- Pushes a robot's lift frame up from a turning crank; four work together.
- Datum: the lower pin's centre. The upper pin is 105 mm straight above it. Both are 16 mm in diameter, each with 16 mm of free length.
- Bought lined bushes, 18 mm outside and 15 mm long, go between link and pins.
- At the bottom of the stroke, a 30 mm shaft stands beside the link, centred 20.5 mm to one side and 28.3 mm up. Keep at least 3 mm from it.
- Compression: 7.6 kN at worst.
- All four must match in length, or the load rocks.
- 4,000 a year, for dry indoor use.

A straight bar between the pins would run into the shaft, so the link is hollowed on that side. The hollow has a radius of 19 mm about the shaft's centre, which leaves 4 mm of clearance.

That narrows the link from 30 mm to 16.5 mm and puts the neck's middle 6.7 mm off the line of force. Compression gives 7600 / 248 = 31 MPa, and the offset adds 7600 x 6.7 / 683 = 75. The total of 106 MPa is modest for S355, so plain 15 mm plate will do. This thickness matches the bushes and leaves 1 mm of side play on the pins.

The outline is laser-cut, with the hollow's ends rounded to 6 mm. The eyes are reamed to 18 mm H7 in sets, so that the lengths match, and leave 6 mm of wall round each bush. One side of each bore is chamfered for pressing in. Zinc plating follows, with the bores masked.

The part in build123d (millimetres):

```python
"""Lift link. From the crank's pin up +y; it is hollowed where it passes the shaft at the bottom of the stroke."""

import math
from build123d import *

STROKE = 60  # of the lift
THROW = 35
LINK_L = 105
LINK_OFFSET = 27
HEX = 32
EYE_R = 15
LINK_T = 15
LINK_BUSH_OD = 18
SWING = math.degrees(math.asin(STROKE / 2 / THROW))  # each way from level
LINK_LEAN = math.degrees(math.asin((LINK_OFFSET - THROW * math.cos(math.radians(SWING))) / LINK_L))


def polar(radius, angle):
    return radius * math.cos(math.radians(angle)), radius * math.sin(math.radians(angle))


def holes(points, d):
    """Round holes as a sketch of their own, to be added or cut."""
    with BuildSketch(mode=Mode.PRIVATE) as pattern:
        with Locations(*points):
            Circle(d / 2)
    return pattern.sketch


with BuildPart() as link:
    with BuildSketch() as side:
        SlotCenterPoint((0, LINK_L / 2), (0, LINK_L), 2 * EYE_R)
        with Locations(polar(THROW, SWING - LINK_LEAN)):
            Circle(HEX / 2 + 3, mode=Mode.SUBTRACT)
        fillet(side.vertices().filter_by(lambda v: 1 < v.Y < LINK_L - 1), 6)
        add(holes([(0, 0), (0, LINK_L)], LINK_BUSH_OD), mode=Mode.SUBTRACT)  # H7
    extrude(amount=LINK_T)
    chamfer(link.edges().filter_by(GeomType.CIRCLE).filter_by(lambda e: e.radius == LINK_BUSH_OD / 2).group_by(Axis.Z)[-1], 0.5)

result = link.part
```
